Please cover the encoder back-up battery on the robot's turning part. It sits on a flat steel tray; take the board's centre on the tray as datum, x forward.

- The board is 104 (x) × 70 mm and stands 6 mm up. Keep 110 mm of height free over it for the cells and a slack loop of cable.
- The tray has four M5 threads at x ±38, y ±73.5.
- The battery's cable comes up through the tray at x 42, y 48, in a sealing grommet 17 mm across, which must lie inside your rim.
- The tray ends 70 mm behind the datum and 84 mm to each side; a cable block stands 85 mm ahead.
- A 2 mm closed-cell foam gasket lies on the tray under your rim. It seals best when squeezed by about a third, and must not be crushed however hard the screws are pulled.

Dust and oil mist outside, lithium cells inside, so the material must not feed a flame. The cells are changed every few years. We build 200 robots a year.

A deep, light cover with no load suits a moulding in flame-retardant ABS. Two hundred a year is few for a mould, so the shape needs only two halves and no slides: the hood's walls have 2° of draft, and the screw holes run along the pull.

The hood is 136 × 132 mm and 125 high with 3 mm walls, which leaves 122 mm inside. The corners have a radius of 28 mm and the top edge one of 18, so the wall stays even round the bends.

The screws sit outside the seal, in two ears 4.5 mm thick that bring the width to 162 mm. The ears stand on the tray itself, while the rim is held 1.3 mm above it. The 2 mm foam is therefore squeezed by 35%, and tightening the screws further cannot crush it. The holes are 5.9 mm, which gives the M5 screws some room for shrinkage.

The part in CadQuery (millimetres):

```python
"""Battery hood."""

import cadquery as cq

CLEARANCE = {3: 3.4, 4: 4.5, 5: 5.5, 6: 6.6, 8: 9, 10: 11, 12: 13.5, 16: 17.5}

HOOD = (136, 132, 125)
HOOD_WALL = 3
HOOD_EAR = 15
HOOD_DRAFT = 2
HOOD_SCREW = 5
HOOD_GRIP = 4.5  # the thickness that the screw passes before its thread begins
GASKET_GAP = 1.3


def oblong(length, width, radius):
    return cq.Sketch().rect(length, width).vertices().fillet(radius)


def hood_plan(inset):
    return oblong(HOOD[0] - 2 * inset, HOOD[1] - 2 * inset, 28 - inset)


def hood_dome(inset):
    return (
        cq.Workplane("XY")
        .placeSketch(hood_plan(inset))
        .extrude(HOOD[2] - inset, taper=HOOD_DRAFT)
        .faces(">Z")
        .edges()
        .fillet(18 - inset)
    )


def hood_outside():
    ears = (
        cq.Workplane("XY")
        .placeSketch(oblong(HOOD[0] - 40, HOOD[1] + 2 * HOOD_EAR, 8))
        .extrude(HOOD_GRIP)
    )
    return hood_dome(0).union(ears)


def hood_room():
    """The ears stand on the tray, and hold the rim off it by the gasket's gap."""
    gap = cq.Workplane("XY").placeSketch(hood_plan(0)).extrude(GASKET_GAP, taper=HOOD_DRAFT)
    holes = (
        cq.Workplane("XY")
        .rarray(HOOD[0] - 60, HOOD[1] + HOOD_EAR, 2, 2)
        .circle((CLEARANCE[HOOD_SCREW] + 0.4) / 2)
        .extrude(HOOD_GRIP)
    )
    return hood_dome(HOOD_WALL).union(gap).union(holes)


result = hood_outside().cut(hood_room())
```
